- Cages the six magnets of a pump motor's rotor, so that none can leave if its glue fails. 300 a year.
- Datum: the face of the hub's collar, 38 mm across. From there a hexagonal hub, 25.8 mm across flats, runs 45 mm to its free end.
- Magnets: 21 g each, 43.5 mm long from the collar on, 5 mm thick, crowns 18 mm from the axis. 0.2 mm of epoxy goes over them. The part is slid on from the free end after they are glued down.
- A washer 22 mm across presses on the hub's free end and must reach it.
- Around everything stands a fixed can with a 39 mm bore.
- At 5,000 rpm each magnet pulls outward with 0.021 × 0.0155 × 524² = 89 N.
- The field must cross to the stator outside, and must not be short-circuited from pole to pole.
- Vacuum.

Every tenth of a millimetre here widens the motor's magnetic gap, so the sleeve should be thin. With 36.4 mm inside for magnets and glue, and 38 mm outside, the wall is 0.8 mm. That leaves 0.5 mm to the can.

It is strong enough. Six magnets at 89 N pull each side of the ring with 89 N, and 89 / (0.8 × 45) = 2.5 MPa.

The material is 304, because it is practically non-magnetic. A sleeve of plain steel would lead the flux from one pole to the next instead of across to the stator.

The sleeve is 45 mm long and butts on the hub's collar. At the free end a lip 1 mm thick, with a 31 mm opening, stands 0.5 mm beyond the magnets and holds them lengthways. The opening passes the hexagon's corners, 29.8 mm across, and leaves room for the washer. A small lead-in at the other end helps it over the magnets.

It is bored while the stock is still thick, then turned down outside in the same chucking, so the thin wall stays round.

The model, in OpenSCAD:

```openscad
// Magnet sleeve. Cages the magnets against the hub's collar.

$fn = 96;

LEAD_IN = 0.5;
STACK_L = 45;
HUB_FLATS = 25.8;
BOND_LINE = 0.1;
GLUE_LINE = 0.2;
MAGNET_T = 5;
SLEEVE_WALL = 0.8;
SLEEVE_LIP = [31, 1];
MAGNET_D = HUB_FLATS + 2 * (BOND_LINE + MAGNET_T);
MOTOR_ROTOR_D = MAGNET_D + 2 * (GLUE_LINE + SLEEVE_WALL);

inner = MAGNET_D / 2 + GLUE_LINE;
outer = MOTOR_ROTOR_D / 2;
lip_d = SLEEVE_LIP[0];
lip_t = SLEEVE_LIP[1];

module sleeve() {
    rotate_extrude()
        polygon([
            [inner, LEAD_IN],
            [inner + 0.2, 0],
            [outer, 0],
            [outer, STACK_L - LEAD_IN],
            [outer - LEAD_IN, STACK_L],
            [lip_d / 2, STACK_L],
            [lip_d / 2, STACK_L - lip_t],
            [inner, STACK_L - lip_t]
        ]);
}

sleeve();
```
